Each motor has two upright cable sockets. This part seals under the socket's flange, and closes the socket whenever its plug is off. Datum: the seat under the flange, on the socket's axis.

- Flange: 38 square, corners R3, with four M3 screws 30 apart. It is clamped 0.8 mm above the seat; at one of the sockets, Ø5 metal lands round the screws set that gap.
- Socket: coupling thread Ø33 from 8 mm above the flange's underside up to its top at 22 mm. Below the thread is a smooth neck, Ø31, down to the flange's top at 3 mm.
- The closure must push on and pull off by hand, with oily gloves, and must not get lost while a plug is fitted.
- IP65 when closed; coolant and oil mist.
- 20,000 a year.

A loose cap gets lost and a separate gasket gets forgotten, so gasket, strap and cap are one nitrile moulding. The socket's own screws then hold the cap to the motor. It is moulded in its fitted shape; two slides form the skirt and the strap.

The gasket is 1 mm thick and squeezes by a fifth. Its screw holes are Ø5.2, which lets the lands through.

The cap's bore is Ø32.4 on a Ø33 thread. That stretches the rubber by about 2 %, enough to grip without screwing. The skirt is 18 long, so it covers the whole thread and ends 1 mm above the flange, and a bevel at its mouth helps it start.

A plain skirt of 15 mm would miss IP65. The bore touches only the thread's crests, so coolant could follow the thread's groove from the skirt's mouth to the socket's open end, where nothing presses the cap's top down. The skirt's last 3 mm therefore draw in to a lip, Ø30.4, that closes on the smooth Ø31 neck below the thread. There it stays stretched by 2 %, and shuts the groove off all the way round. The lip stretches by about 9 % as it passes the thread, and by 7 % as it strips off the mould's core, which nitrile takes easily.

Outside, the skirt draws in from Ø36 to Ø34 at the lip. The heads of the M3 screws, Ø5.6, leave only Ø36.8 between them, which a stretched Ø36 would all but fill.

The strap is 1 mm thick, to bend easily, and widens from 8.5 mm at the gasket to 10 at the cap. It bows out to 25 mm from the axis. A tab 10 wide reaches 25.5 mm from the axis, well past the Ø39.5 rim, for a gloved finger.

The part in CadQuery (millimetres):

```python
"""Dust cap. Cap, pull tab, strap and the socket's gasket in one moulding. z = 0 is the gasket's underside."""

from math import hypot, radians, sin
import cadquery as cq

GASKET_T = 1
SOCKET_W = 38
SOCKET_HOLES = 30
SOCKET_H = 22
SOCKET_THREAD = 33
SOCKET_NECK = 31
SEAT_LAND = 5
LAND_PLAY = 0.2
CAP_D, CAP_RIM_D, CAP_TOP_T, CAP_SKIRT, CAP_TWIST = 36, 39.5, 1.7, 18, 14
CAP_GRIP = 0.3
TAB_W, TAB_REACH, STRAP_W, STRAP_T, STRAP_REACH, RIM_BLEND = 10, 25.5, 8.5, 1, 25, 2.5


def rim_tongue(x, angle, reach, thickness):
    """A round-ended tongue that runs along y, turned by angle and moved to x, and blends into the cap's rim."""
    r = CAP_RIM_D / 2 - 0.6
    tongue = (
        cq.Workplane("XY")
        .box(TAB_W, reach, thickness, centered=(True, False, False))
        .edges("|Z").fillet(4)
        .rotate((0, 0, 0), (0, 0, 1), angle)
        .translate((x, 0, 0))
    )
    return (
        cq.Workplane("XY")
        .circle(r)
        .extrude(thickness)
        .union(tongue)
        .edges("|Z")
        .filter(lambda e: abs(hypot(e.Center().x, e.Center().y) - r) < 0.01 and abs(e.Center().y) > 1)
        .fillet(RIM_BLEND)
        .cut(cq.Workplane("XY").circle(r - 1).extrude(thickness))
    )


under = GASKET_T + SOCKET_H
top, skew = under + CAP_TOP_T, CAP_RIM_D / 2 * sin(radians(CAP_TWIST))

strap_outline = (
    cq.Workplane("XZ")
    .polyline([(-STRAP_W / 2, 0), (STRAP_W / 2, 0), (skew + TAB_W / 2, top - 4), (skew - TAB_W / 2, top - 4)])
    .close()
    .extrude(2 * STRAP_REACH)
    .union(rim_tongue(skew, 180, 2 * STRAP_REACH, 5).translate((0, 0, top - 4)))
)

strap = (
    cq.Workplane("XY")
    .box(CAP_D, 2 * STRAP_REACH, top, centered=(True, True, False))
    .edges("|X").fillet(7)
    .faces("|X").shell(-STRAP_T)
    .cut(
        cq.Workplane("XY", origin=(0, -SOCKET_THREAD / 2 - 0.2, 0))
        .box(2 * CAP_D, 2 * STRAP_REACH, top, centered=(True, False, False))
    )
    .intersect(strap_outline)
)

gasket = (
    cq.Workplane("XY")
    .box(SOCKET_W, SOCKET_W, GASKET_T, centered=(True, True, False))
    .edges("|Z").fillet(3)
    .faces(">Z").workplane()
    .hole(SOCKET_THREAD)
    .rarray(SOCKET_HOLES, SOCKET_HOLES, 2, 2)
    .hole(SEAT_LAND + LAND_PLAY)
)

# The skirt ends in a lip that closes on the socket's neck; outside it draws in too, to pass between the screws' heads
grip, lip, mouth = SOCKET_THREAD / 2 - CAP_GRIP, SOCKET_NECK / 2 - CAP_GRIP, under - CAP_SKIRT
cap = (
    cq.Workplane("XZ")
    .polyline([
        (0, under), (grip, under), (grip, mouth + 3), (lip, mouth + 2), (lip, mouth + 1), (grip, mouth),
        (CAP_D / 2 - 1, mouth), (CAP_D / 2 - 1, mouth + 2), (CAP_D / 2, mouth + 3), (CAP_D / 2, under),
        (CAP_RIM_D / 2, under), (CAP_RIM_D / 2, top), (16.5, top), (16.2, top - 0.3), (13.6, top - 0.3), (13.3, top), (0, top)])
    .close()
    .revolve(360, (0, 0, 0), (0, 1, 0))
    .faces(">Z").edges(cq.selectors.RadiusNthSelector(-1)).fillet(0.5)
)
tab = rim_tongue(0, CAP_TWIST, TAB_REACH, CAP_TOP_T).translate((0, 0, under))

result = strap.union(gasket).union(cap).union(tab)
```
